This part closes the top of a spraying drone's frame at one end and ties in three arm roots. From the aircraft's centre, nose toward -y, the roots start at (0, -387) and (±133.3, -362.1); the side ones point 10° forward of sideways. Each has M4 threads at 12 and 70 mm and 5 mm dowels at 41 mm, 15.5 mm either side of its axis. Rails at x ±142 have threads at y -244, -272, -326, a dowel at -286. A cross member at y -254 has threads at x ±50, ±110, dowels at ±80. A side arm loads its root lengthwise with 4.35 kN. A tray with M4 screws at (±122, -317) and (±55, -385) covers the way to a 130 x 80 mm board at (0, -309). Canopy screws pass at (±85, -426) and (±178, -305), cables at (-52, -408). The camera's two M4 screws, with 7.6 mm heads, sit in the deck below at (±30, -436) and are driven from above through this one. Outdoors; 1,200 a year. The deburring bowl takes 250 mm.

The arm load decides the thickness. Two dowels share 4.35 kN, and in 2.28 mm sheet each bears on 5 x 2.28 = 11.4 mm². That is about 190 MPa, under the 276 MPa yield of 6061-T6. Screws in 4.5 mm clearance holes would slip before they carried it, so they only clamp.

The outline is laser cut. The dowel holes are milled to 5.03 mm, because position matters there. Each root and the cross member gets one round hole and one slot 6 mm long that points at the first. The slot forgives scatter in the dowels' spacing but still carries load across itself, which for a root is the arm's push and pull.

A 160 x 93 mm hatch with rounded corners opens over the board, and four 5.4 mm holes take clinch nuts for the tray. At 430 mm wide the plate doesn't fit the deburring bowl, so the mill breaks its edges before anodising.

CAD program (CadQuery, mm):

```python
"""Upper deck."""

from math import atan2, cos, degrees, radians, sin
import cadquery as cq

WHEELBASE = 1950
SWEEP = 10  # of the side arms, from the cross axis
END_REACH, FRONT_REACH, REAR_REACH = 481, 547, 615  # hinge face to motor axis
ARMS = [  # name, heading, reach
    ("front", -90, END_REACH),
    ("front right", -SWEEP, FRONT_REACH),
    ("rear right", SWEEP, REAR_REACH),
    ("rear", 90, END_REACH),
    ("rear left", 180 - SWEEP, REAR_REACH),
    ("front left", 180 + SWEEP, FRONT_REACH),
]
SHEET = 2.28
CLEAR = {3: 3.4, 4: 4.5, 5: 5.5, 6: 6.2, 8: 8.2}  # holes for screws
RAIL_X = 142
RAIL_SCREWS = (244, 272, 326)  # y, at each end
CROSS_Y = 254
CROSS_SCREWS = (-110, -50, 50, 110)
DOWEL_SLIP = 5.03
DOWEL_SLOT_L = 6  # the second dowel of each root and cross member stands in a slot that points at the first
RAIL_DOWEL_Y, CROSS_DOWEL_X = 286, 80
DECK_OUTLINE = [(46, -466), (135, -398), (207, -399), (215, -351), (164, -235), (92, -235), (85, -242)]  # right half
GROMMET_D = 16
NOSE_PORT = (-52, -408)
DRIVER_HOLE_D = 10
HATCH_W = 160
HATCH_Y = (-360, -267)
TRAY_SCREWS = [(side * x, y) for x, y in ((122, -317), (55, -385)) for side in (1, -1)]
CANOPY_BOSSES = [(side * x, y) for x, y in ((178, -305), (85, -426)) for side in (1, -1)]
ROOT_L = 87
LONG_ROOT_L = ROOT_L + REAR_REACH - FRONT_REACH
ROOT_SCREWS = [(x, y) for x in (12, 70) for y in (-15.5, 15.5)]  # from the inner end
ROOT_DOWELS = [(41, y) for y in (-15.5, 15.5)]
FORK_THREAD_L = 20
CLINCH_D = 5.4
CAMERA_Y = -436
CAMERA_SCREW_X = 30
CAMERA_SCREWS = [(x, CAMERA_Y) for x in (-CAMERA_SCREW_X, CAMERA_SCREW_X)]


def both_halves(right):
    return [*right, *[(-x, y) for x, y in reversed(right)]]


def polar(radius, angle):
    return radius * cos(radians(angle)), radius * sin(radians(angle))


def on_root(root, places):
    """Deck positions of places given from the inner end of a root."""
    return [(root * cq.Location((x, y, 0))).toTuple()[0][:2] for x, y in places]


PODS = [
    cq.Location((*polar(WHEELBASE / 2, 60 * k - 90), 0), (0, 0, 1), heading)
    for k, (_, heading, _) in enumerate(ARMS)
]
SHORT_ROOTS = (0, 2, 3, 4)
ROOTS = [
    pod * cq.Location((-ARMS[k][2] - FORK_THREAD_L - (ROOT_L if k in SHORT_ROOTS else LONG_ROOT_L), 0, 0))
    for k, pod in enumerate(PODS)
]
DECK_ROOTS = [ROOTS[k] for k in (5, 0, 1)]
DECK_SCREWS = [
    *[place for root in DECK_ROOTS for place in on_root(root, ROOT_SCREWS)],
    *[(side * RAIL_X, -y) for side in (1, -1) for y in RAIL_SCREWS],
    *[(x, -CROSS_Y) for x in CROSS_SCREWS],
]
ROOT_PAIRS = [on_root(root, ROOT_DOWELS) for root in DECK_ROOTS]
RAIL_PAIR, CROSS_PAIR = ([(x, -y), (-x, -y)] for x, y in ((RAIL_X, RAIL_DOWEL_Y), (CROSS_DOWEL_X, CROSS_Y)))
DECK_DOWEL_HOLES = [first for first, _ in (*ROOT_PAIRS, CROSS_PAIR)] + RAIL_PAIR

hatch = (
    cq.Workplane("XY")
    .box(HATCH_W, HATCH_Y[1] - HATCH_Y[0], SHEET, centered=(True, True, False))
    .edges("|Z")
    .fillet(12)
    .translate((0, sum(HATCH_Y) / 2, 0))
)

deck = (
    cq.Workplane("XY")
    .polyline(both_halves(DECK_OUTLINE))
    .close()
    .extrude(SHEET)
    .edges("|Z")
    .fillet(4)
    .cut(hatch)
)

for d, places in (
    (CLEAR[4], DECK_SCREWS + CANOPY_BOSSES),
    (GROMMET_D, [NOSE_PORT]),
    (CLINCH_D, TRAY_SCREWS),
    (DRIVER_HOLE_D, CAMERA_SCREWS),
    (DOWEL_SLIP, DECK_DOWEL_HOLES),
):
    deck = deck.pushPoints(places).circle(d / 2).cutThruAll()

for first, second in (*ROOT_PAIRS, CROSS_PAIR):
    angle = degrees(atan2(first[1] - second[1], first[0] - second[0]))
    deck = deck.pushPoints([second]).slot2D(DOWEL_SLOT_L, DOWEL_SLIP, angle).cutThruAll()

result = deck
```
